Where its supply lead leaves, a model-car servo must keep out splashes and grit, and a tug on the lead mustn't pull the seal out. The lead is three 1 mm cores side by side at 1 mm pitch, joined by 0.5 mm webs, and passes on edge with its middle core 3.6 mm above the servo's base. The wall is about 2.2 mm thick, its outer face 20 mm from the servo's middle; its notch runs from 1.5 mm up to 6.7 mm above the base, 3.0 mm wide at the bottom and 3.1 at the top, and a moulding closes it from above. The moulding's flat rim covers only the outer 0.55 mm of the wall; behind the rim a rubber sealing ring, 0.45 mm wide, lies in a rebate and crosses the notch. Outside the wall there is 1 mm of room, as the servo drops through a frame. Grease is present inside. Make 100,000 a year.

The seal has to press on the notch's two sides, on the moulding and its ring above and on the lead, all at once. A soft moulded plug made oversize does that, and nitrile rubber stands the grease.

The body is 3.4 mm wide for a 3.0 mm notch, so each side is squeezed by up to 0.2 mm and the rubber closes on the lead. It rises 0.15 mm above the joint, so the moulding above and its ring press it down when the case is screwed shut.

A flange on each face of the wall holds it against a pull either way. Both are 0.9 mm thick and 4.8 mm wide, which keeps the outer one inside its 1 mm of room. The outer flange also reaches above and below the notch and covers its edges.

The slot follows the lead's own outline, three circles and their webs, so no gaps are left between the cores. It is closed all round, so the lead is threaded through before its end is soldered.

CAD program (build123d, mm):

```python
"""Grommet. Fills the notch in the servo's wall under the sealing ring, and is drawn unsqueezed."""

from build123d import *

CASE_L = 40
SEAM_Z = 6.7
FLOOR = 1.5
SPIGOT_L = 37.4
PLAY = 0.1
LIP_T = 0.85
LEAD_D = 1
LEAD_Z = 3.6
LEAD_WEB = 0.5  # joins the three cores
NOTCH_W, GROMMET_W, GROMMET_FLANGE = 3, 4.8, 0.9
GROMMET_SQUEEZE, GROMMET_RISE = 0.2, 0.15  # by each side of the notch, which grips the lead, and by the moulding from above


def level(z):
    return Plane.XY.offset(z)


def grommet_slot(x):
    """Follows the flat three-core lead, which passes on edge."""
    with BuildSketch(Plane.YZ.offset(x)) as slot:
        with Locations((0, LEAD_Z)):
            Rectangle(LEAD_WEB, 2 * LEAD_D)
            with GridLocations(0, LEAD_D, 1, 3):
                Circle(LEAD_D / 2)
    return slot.sketch


inside, outside = SPIGOT_L / 2 - LIP_T - PLAY, CASE_L / 2
with BuildPart() as grommet:
    with BuildSketch(level(FLOOR)):
        with Locations(((inside + outside) / 2, 0)):
            Rectangle(outside - inside, NOTCH_W + 2 * GROMMET_SQUEEZE)
        with Locations((inside - GROMMET_FLANGE / 2, 0)):
            Rectangle(GROMMET_FLANGE, GROMMET_W)
    extrude(amount=SEAM_Z + GROMMET_RISE - FLOOR)
    with BuildSketch(Plane.YZ.offset(outside)):
        with Locations((0, LEAD_Z)):
            RectangleRounded(GROMMET_W, 2 * (SEAM_Z + GROMMET_RISE + PLAY - LEAD_Z), GROMMET_FLANGE / 2)
    extrude(amount=GROMMET_FLANGE)
    extrude(grommet_slot(0), CASE_L, mode=Mode.SUBTRACT)

result = grommet.part
```
